Two of these lock the tilt of a floodlight, so we need 6,000 a year. A user with wet gloves must get 2 N m on it by hand.

It turns an M6 x 25 hexagon bolt, 10 mm across flats with a 4 mm head. Measure from the face of the washer it bears on. A steel sleeve, 8 mm in diameter with an 11 mm collar from 6.1 to 7 mm, stands on the washer and carries the bolt's head; bolt and sleeve are to stay in the knob for good. The clamping force goes through this steel, not through your part.

The pivot screw's head is close by: 17.5 mm from the bolt's axis, 10 mm across and 3 mm high. The knob must pass over it at every angle, also when the washer has sunk 2 mm further. Keep within 25 mm of height. Sun, rain, -20 to +40 C.

Two finger pads far from the axis give the torque: at about 20 mm each, 2 N m takes 50 N a finger. So the knob is a wing, 49 mm long and 19 wide at the middle, with rounded tips.

It is moulded in black PA6 with 30% glass, round the bolt and sleeve. The bolt's hexagon carries the torque and the sleeve's collar is locked in the plastic, so nothing depends on a bond.

A 15 mm hub lifts the wing to 5.5 mm above the washer. It passes the pivot screw's head with 2.5 mm to spare, which still leaves 0.5 when the washer has sunk by 2. The wing is 9 mm thick, which makes 14.5 mm in all and covers the bolt's head by 3.5.

Solid ends would sink as they cool, so both are cored from behind to walls of about 2.3 mm at the sides and 2.7 at the top.

The model, in CadQuery:

```python
"""Wing knob."""

from math import asin, cos, pi, sin
import cadquery as cq

PAD_SEAT = 112
SHEET = 2.5
PAD = 4
PAD_SQUEEZE = 0.5
ARM_IN = PAD_SEAT + PAD - PAD_SQUEEZE
ARM_OUT = ARM_IN + SHEET
BUSH_D, BUSH_BORE, JOURNAL = 8, 6.1, ARM_OUT - PAD_SEAT + 0.1
COLLAR_D, BUSH_LENGTH = 11, JOURNAL + 0.9
HUB_D = 15
HUB_H = 5.5
WING = 49
WING_W = 19
WING_TIP = 3.3
WING_H = 9
KNOB_WALL = 2.3
BOLT_LENGTH, BOLT_HEAD_AT = 25, BUSH_LENGTH


def level(z):
    return cq.Workplane("XY", origin=(0, 0, z))


def make_pivot_bush():
    """The pivot screw seats on one, whose collar keeps the arm of the floodlight's yoke pressed into its friction pad, so that the lamp stays put with the knobs loose.
    Another, in the knob, carries the clamp's force"""
    return (
        level(0).circle(BUSH_D / 2).extrude(JOURNAL)
        .faces(">Z").workplane().circle(COLLAR_D / 2).extrude(BUSH_LENGTH - JOURNAL)
        .faces(">Z").workplane().hole(BUSH_BORE)
    )


def knob_bolt():
    """ISO 4017 M6, moulded into the knob."""
    head = level(0).polygon(6, 10 / cos(pi / 6)).extrude(4)
    return head.union(level(0).circle(3).extrude(-BOLT_LENGTH))


def knob_insert():
    """The bolt in its sleeve, as they stand in the mould."""
    return (
        make_pivot_bush()
        .union(level(0).circle(BUSH_D / 2).extrude(BUSH_LENGTH))
        .union(knob_bolt().translate((0, 0, BOLT_HEAD_AT)))
    )


tip = WING / 2 - WING_TIP
lean = asin((WING_W / 2 - WING_TIP) / tip)


def wing_outline(z, inset=0):
    """A diamond, rounded at its hub and its tips."""
    hub, end = WING_W / 2 - inset, WING_TIP - inset
    hub_x, hub_y = hub * sin(lean), hub * cos(lean)
    end_x, end_y = tip + end * sin(lean), end * cos(lean)
    return (
        level(z)
        .moveTo(hub_x, -hub_y)
        .lineTo(end_x, -end_y)
        .threePointArc((tip + end, 0), (end_x, end_y))
        .lineTo(hub_x, hub_y)
        .threePointArc((0, hub), (-hub_x, hub_y))
        .lineTo(-end_x, end_y)
        .threePointArc((-tip - end, 0), (-end_x, -end_y))
        .lineTo(-hub_x, -hub_y)
        .threePointArc((0, -hub), (hub_x, -hub_y))
        .close()
    )


top = HUB_H + WING_H
wing = wing_outline(HUB_H).extrude(WING_H - 0.6, taper=1).edges(">Z").fillet(0.6)

# raised panel
panel = wing_outline(top - 0.6, 1.2).extrude(0.6, taper=30)

hub = (
    cq.Workplane("XZ")
    .polyline([(0, 0), (HUB_D / 2 - 0.2, 0), (HUB_D / 2, HUB_H), (0, HUB_H)])
    .close()
    .revolve()
)

# cored from behind
core = WING_W / 2 - KNOB_WALL
core_x = HUB_D / 2 + 1
core_y = (core - core_x * sin(lean)) / cos(lean)
pocket_outline = (
    cq.Sketch()
    .polygon([(core_x, -core_y), (core / sin(lean), 0), (core_x, core_y), (core_x, -core_y)])
    .vertices()
    .fillet(1)
)
pocket = level(HUB_H).placeSketch(pocket_outline).extrude(WING_H - KNOB_WALL - 0.4, taper=1)

knob = (
    wing.union(panel)
    .union(hub)
    .cut(pocket)
    .cut(pocket.mirror("YZ"))
    .cut(knob_insert())
)

result = knob
```
